Below each motor of a crop-spraying drone hangs a nozzle on a rod with a rubber coupling at its top. Design the piece that holds the coupling under the arm.

- Above: a flat aluminium face, 26 mm wide and 74 mm long, with two M3 threads 44 mm apart. The rod hangs midway between them.
- Below: the coupling, 20 mm across, with a flat 8.5 mm from its axis on its top 16.5 mm. It is bonded in, and its top lies 4 mm below the aluminium face.
- The flat faces outward along the line of the screws. It sets the direction of the spray fan, so it must not turn.
- Rod and nozzle weigh about 80 g. A hard landing at 10 g makes that 8 N, and crops knock the rod sideways.
- Pesticide and fertiliser drip on it.
- 4,000 are needed each year.

The loads are small but the shape has to key the coupling, so one moulding in PA6-GF30 does it all. It does not corrode under fertiliser.

A 4 mm plate takes the two M3 screws. Below it stands a 16 mm deep socket with walls of about 3 mm, enough length to bond the rubber and resist side knocks. The socket is 20.4 mm across at its mouth, which leaves room for adhesive, and has a flat to match the coupling's. The plate closes its top and so sets the coupling's height.

Ribs 2.8 mm thick brace the socket against the plate. They stand at 45° to the screw line, so the screw heads and the key stay clear.

The mould parts at the plate's top face. Plate, socket and ribs all taper away from it, so no slides are needed.

The part in CadQuery (millimetres):

```python
"""Rod bracket. The origin is on the rod's axis, 33 mm above the aluminium face; z points up and x outward along the arm."""

import cadquery as cq

MOUNT_BOTTOM = -33
ROD_SCREWS = (-22, 22)
ROD_PLATE = 4
COUPLING_D = 20
FLAT = 1.5  # flats on rod and coupling keep the nozzle's direction


def quartered(points):
    """A whole outline from its quarter at +x, +y."""
    half = points + [(-x, y) for x, y in reversed(points)]
    return half + [(-x, -y) for x, y in half]


def flatted(d, height, draft):
    """A round plug with a flat toward +x; it narrows upward from z = 0."""
    flat = d / 2 - FLAT
    block = cq.Workplane("XY").center(flat - d, 0).rect(2 * d, 2 * d).extrude(height, taper=draft)
    return cq.Workplane("XY").circle(d / 2).extrude(height, taper=draft).intersect(block)


plate = MOUNT_BOTTOM - ROD_PLATE
corners = quartered([(35, 11), (20, 17)])
plate_outline = cq.Sketch().polygon(corners + corners[:1]).vertices().fillet(4).reset()
rib_outline = cq.Sketch().rect(35, 2.8).vertices().fillet(0.8).reset()

part = cq.Workplane("XY", origin=(0, 0, MOUNT_BOTTOM)).placeSketch(plate_outline).extrude(-ROD_PLATE, taper=8)
boss = cq.Workplane("XY", origin=(0, 0, plate)).circle(26.4 / 2).extrude(-53 - plate, taper=1.5)
part = part.union(boss)

rib = cq.Workplane("XY", origin=(0, 0, plate)).placeSketch(rib_outline).extrude(-52 - plate, taper=1.5)
for turn in (45, 135):
    part = part.union(rib.rotate((0, 0, 0), (0, 0, 1), turn))

part = part.cut(flatted(COUPLING_D + 0.4, plate + 53, 0.5).translate((0, 0, -53)))

screws = (
    cq.Workplane("XY", origin=(0, 0, MOUNT_BOTTOM))
    .pushPoints([(x, 0) for x in ROD_SCREWS])
    .circle(3.4 / 2)
    .extrude(-ROD_PLATE)
)
result = part.cut(screws)
```
